The rear half of a flat display cabinet on a robot. It holds a computer and a camera and closes against a front half that slides over it. Coordinates are from the middle of its rear face, x across and z up.

- It lies on a panel with six M4 studs at x ±162, z −151, 39 and 229. Pillars screwed onto the studs clamp it, together with two rails that carry the display.
- The front half is a tray, 358 × 610 mm inside and 41.5 mm deep over its outside. It must slide on without scraping. A notch 42 mm wide in its lower flange lets the cables and their grommet pass.
- The computer sits on four clinched M3 standoffs at 136 × 92 mm about x 0, z −211. The camera sits on two at x ±51, z 275. Their holes are 4.2 mm.
- Cables enter from below through an oval grommet for a 36 × 13 mm slot, centred 11.5 mm in front of the rear face.
- Indoor use, black, 2,000 a year.

The display's rails are clamped on the same studs, so this sheet itself carries little more than a computer and a camera. A tray of 1 mm DC01 is enough, and steel holds clinched standoffs well. It is laser cut, bent on the brake and powder coated.

Outside it measures 357 × 609 mm, which leaves 0.5 mm a side under the front half. Four flanges, 26 mm high, give the two trays a deep overlap and stiffen the thin sheet. The corners stay open. Nothing has to be sealed there, and open corners need no welding or grinding.

The lower flange takes the cable slot. It spans from 5 to 18 mm above the rear face, so it stays clear of both the bend and the free edge.

The six stud holes are 5 mm for M4. That extra room lets the tray drop over all six at once, and the pillars then clamp it where it lies.

The part in build123d (millimetres):

```python
"""Cabinet back.

The origin is the middle of the rear face. Here x runs across, y up and z forward, so the brief's z is y.
CABINET_Z, LCD_Z, COMPUTER_Z and HIGH_CAMERA_Z are heights above the floor.
"""

from build123d import *

SIDES = (-1, 1)
CLEAR = {3: 3.4, 4: 4.5, 5: 5.5, 6: 6.6}  # clearance holes by thread
PAN_FRONT = 33
CABINET_W, CABINET_H, CABINET_Z, CABINET_T, CABINET_R = 360, 612, 285, 1, 1
CABINET_MID = CABINET_Z + CABINET_H / 2
CABINET_LIP, CABINET_GAP = 26, 0.5  # gap: on each side, between the two trays
CABINET_STEP = CABINET_T + CABINET_GAP
LCD_Z = 630
STUD_X = 162
STUD_PITCH = 190
COMPUTER_Z = 380
COMPUTER_HOLES = (136, 92)
HIGH_CAMERA_Z = 866
CAMERA_EARS = 102
GROMMET_SLOT = (36, 13)
GROMMET_Y = 44.5
CLINCH_HOLE = 4.2  # for M3 clinch nuts and standoffs


def corners(pitch, at=(0, 0)):
    """Four points of a rectangle about a middle."""
    return [(at[0] + x * pitch[0] / 2, at[1] + y * pitch[1] / 2) for x in SIDES for y in SIDES]


def facing(origin, normal, x_dir=None):
    """A plane through a point, with z along the normal."""
    return Plane(origin, x_dir=x_dir or ((0, 1, 0) if abs(normal[0]) > 0.9 else (1, 0, 0)), z_dir=normal)


def folded(plane, points, thickness, radius, width):
    """A strip of one thickness along a middle line, bent to an inside radius, a width across the plane."""
    path = [Vector(p) for p in points]
    lefts = [Vector(0, 0, 1).cross(b - a).normalized() for a, b in zip(path, path[1:])]
    mitres = [(a + b) / (1 + a.dot(b)) * thickness / 2 for a, b in zip(lefts[:1] + lefts, lefts + lefts[-1:])]
    rims = {s: [p + m * s for p, m in zip(path, mitres)] for s in SIDES}
    with BuildPart() as strip:
        with BuildSketch(plane) as section:
            Polygon(*rims[-1], *reversed(rims[1]), align=None)
            for s in SIDES:
                for corner, a, b in zip(rims[s][1:], lefts, lefts[1:]):
                    fillet(section.vertices().sort_by_distance(corner)[0], radius + thickness * (a.cross(b).Z * s < 0))
        extrude(amount=width / 2, both=True)
    return strip.part


STUDS = [(s * STUD_X, LCD_Z + k * STUD_PITCH) for s in SIDES for k in (-1, 0, 1)]


def sheet_box(w, h, depth):
    """A tray of the cabinet's sheet, its outside on z = 0, with four flanges and open corners."""
    t, flat = CABINET_T / 2, CABINET_T + CABINET_R + 0.5
    with BuildPart() as box:
        for plane, span, across in ((Plane.XZ, w, h), (Plane.YZ, h, w)):
            add(folded(plane, [(t - span / 2, depth), (t - span / 2, t), (span / 2 - t, t), (span / 2 - t, depth)], CABINET_T, CABINET_R, across - 2 * flat))
    return box.part


CLINCHES = corners(COMPUTER_HOLES, (0, COMPUTER_Z)), [(s * CAMERA_EARS / 2, HIGH_CAMERA_Z) for s in SIDES]


def in_cabinet(points):
    return [(x, z - CABINET_MID) for x, z in points]


with BuildPart() as back:
    add(sheet_box(CABINET_W - 2 * CABINET_STEP, CABINET_H - 2 * CABINET_STEP, CABINET_LIP))
    with Locations(*in_cabinet(STUDS)):
        Hole(CLEAR[4] / 2 + 0.25)
    with Locations(*in_cabinet(CLINCHES[0] + CLINCHES[1])):
        Hole(CLINCH_HOLE / 2)
    with BuildSketch(facing((0, -CABINET_H / 2, GROMMET_Y - PAN_FRONT), (0, 1, 0))):  # the cables enter here
        SlotOverall(*GROMMET_SLOT)
    extrude(amount=4, mode=Mode.SUBTRACT)

result = back.part
```
